Where the lead leaves a waterproof servo, something must seal and hold three wires, 1.3 mm across and side by side at 1.7 mm pitch, with their middles 2.3 mm above the lower seam. The case's end wall is 1.25 mm thick and has a notch 6.6 mm wide and 4.4 mm high, open at the seam, where a flat plate with an inner lip 0.8 mm high closes it; a seal ring in a groove 0.85 mm wide and 0.62 mm high runs along the inner side of that wall and crosses the notch. Outside, it may stand out 5 mm at most, so that the servo can be tilted into its chassis. The wires get tugged and bent in use, in mud and water, and 50,000 servos are built a year.

The plate can do the clamping, so the grommet needs no fastener: it is a block of nitrile rubber, larger than its notch. The waist is 7.4 × 4.9 mm and is squeezed by about 10% both ways. The wire holes are 1.1 mm, so each wire is gripped with 15% interference.

The seal ring mustn't be broken at the notch. A step across the waist's underside, 0.85 mm wide and 0.62 mm high, carries its groove on through the rubber.

Flanges 0.8 mm thick and 8.4 mm wide lie on both sides of the wall, so a tug can't pull the grommet through. The inner one starts 0.9 mm up, which clears the plate's lip. Outside, a tapered sleeve 3.2 mm long spreads the bend of the wires. The whole stands out 4 mm, within the 5 mm allowed.

The mould parts at the wires' plane, and a slide carries the three pins for the holes.

CAD program (CadQuery, mm):

```python
"""Grommet. Seals and grips the lead; origin on the case's end face at the lower seam."""

import cadquery as cq

WALL = 1.25
GLAND_W = 0.85
GLAND_H = 0.62
LIP_H = 0.8
WIRE_PITCH = 1.7
LEAD_H = 2.3
FLANGE_W, FLANGE_T, FLANGE_H = 8.4, 0.8, 5.6
WAIST_W, WAIST_H, WIRE_BORE = 7.4, 4.9, 1.1  # the grommet as moulded: squeezed by 10% in its notch and 15% on each wire
SLEEVE_L, SLEEVE_W, SLEEVE_H, SLEEVE_TAPER = 3.2, 7, 3.8, 5

waist = cq.Workplane("XY", origin=(-WALL, 0, 0)).box(WALL, WAIST_W, WAIST_H, centered=(False, True, False))
gland = cq.Workplane("XY", origin=(-WALL, 0, 0)).box(GLAND_W, FLANGE_W, GLAND_H, centered=(False, True, False))
grommet = waist.cut(gland)

for x, bottom in ((0, 0), (-WALL - FLANGE_T, LIP_H + 0.1)):
    flange = (
        cq.Workplane("XY", origin=(x, 0, bottom))
        .box(FLANGE_T, FLANGE_W, FLANGE_H - bottom, centered=(False, True, False))
        .edges("|X")
        .fillet(0.5)
    )
    grommet = grommet.union(flange)

sleeve = (
    cq.Workplane("YZ", origin=(FLANGE_T, 0, LEAD_H))
    .placeSketch(cq.Sketch().rect(SLEEVE_W, SLEEVE_H).vertices().fillet(1.2))
    .extrude(SLEEVE_L, taper=SLEEVE_TAPER)
)
wires = (
    cq.Workplane("YZ")
    .pushPoints([(k * WIRE_PITCH, LEAD_H) for k in (-1, 0, 1)])
    .circle(WIRE_BORE / 2)
    .extrude(FLANGE_T + SLEEVE_L, both=True)
)

result = grommet.union(sleeve).cut(wires)
```
